The rear posts of a simulator's cage need stiffening against fore-and-aft sway. Each post is a 35 mm square tube that rises to z = 2470 from a lengthwise rail, also 35 mm wide. We want a brace in the corner between them.

With y forward and z up from the floor under the platform's middle, the right post's front face is at y = -1132.5 and the rail's top at z = 865. Both are centred on x = 865. The car body begins at y = -815. There its flank leans outward from x = 835 at z = 918 to x = 872 at z = 995, and the brace must not touch it.

Inertia of cage and screens pushes each post's top with about 200 N either way. Ten braces are needed a year, for left and right.

A brace at 45° holds the post equally far up and along. I place its centre line 380 mm up the post and 380 mm along the rail. The free post then shrinks from 1605 to 1225 mm. As sway goes with the cube of length, that alone would bring it to 44%. But the 380 mm below the brace bend too and let the post tilt there, which adds 0.75 × 1225² × 380 / 1605³ = 10%. With the rail taken as stiff, the sway falls to about 55%.

The car sets the limit. With a 25 mm tube centred on the post, the brace passes the flank with about 5 mm to spare. Legs 15 mm longer would touch it.

The force is modest. With its foot welded stiffly to the rail, the post pushes level on the brace with 200 × (1 + 1.5 × 1225 / 380) = 1.17 kN. Along the brace that is 1.17 / 0.707 = 1.65 kN, or about 9 MPa in 25 × 25 × 2 mm S355 tube. That tube is narrower than the 35 mm members, which leaves room for a weld along both sides.

It is sawn from stock with a 45° mitre at each end. The piece is symmetrical, so one serves both sides.

The part in FreeCAD (millimetres):

```python
"""Knee brace, drawn lying along x from the middle of its upper end.

y points away from the corner between post and rail, z to the car's right.
"""

import FreeCAD as App
import Part
from FreeCAD import Vector
from math import atan, degrees, radians, tan

X, Y, Z = Vector(1, 0, 0), Vector(0, 1, 0), Vector(0, 0, 1)
CAGE, LIGHT = 35, 25
LIGHT_TUBE = (LIGHT, LIGHT, 2, 3)
FRAME_TOP = 865
CAGE_X = 865
CAGE_Y = -1150
KNEE = 380


class Member:
    """A sawn tube from a to b. A mitred end lies against a face with the given normal; up is square to the mitres' plane."""

    def __init__(self, section, a, b, up=Z, face_a=None, face_b=None):
        self.section = section
        self.a = Vector(*a)
        self.b = Vector(*b)
        self.up = up
        self.face_a = face_a
        self.face_b = face_b

    @property
    def way(self):
        return (self.b - self.a).normalize()

    @property
    def length(self):
        return (self.b - self.a).Length

    @property
    def mitres(self):
        across = self.up.cross(self.way)
        return [-degrees(atan(n.dot(across) / n.dot(self.way))) if n is not None else 0 for n in (self.face_a, self.face_b)]


KNEE_BRACE = Member(LIGHT_TUBE, (CAGE_X, CAGE_Y + CAGE / 2, FRAME_TOP + KNEE), (CAGE_X, CAGE_Y + CAGE / 2 + KNEE, FRAME_TOP), X, Y, Z)


def rounded_bar(w, h, r, x, length):
    """A bar along x from the given x, w wide in y and h high in z, with its long edges rounded."""
    bar = Part.makeBox(length, w, h, Vector(x, -w / 2, -h / 2))
    return bar.makeFillet(r, [e for e in bar.Edges if abs(e.Length - length) < 1e-6])


member = KNEE_BRACE

w, h, wall, r = member.section
start, end = (tan(radians(m)) * w for m in member.mitres)

stock = member.length + 4 * w
tube = rounded_bar(w, h, r, -2 * w, stock)
tube = tube.cut(rounded_bar(w - 2 * wall, h - 2 * wall, r - wall, -2 * w, stock))

outline = Part.makePolygon([
    Vector(-start, -w, -h),
    Vector(member.length - end, -w, -h),
    Vector(member.length + end, w, -h),
    Vector(start, w, -h),
    Vector(-start, -w, -h),
])
tube = tube.common(Part.Face(outline).extrude(Vector(0, 0, 2 * h)))

result = tube
Part.show(result)
```
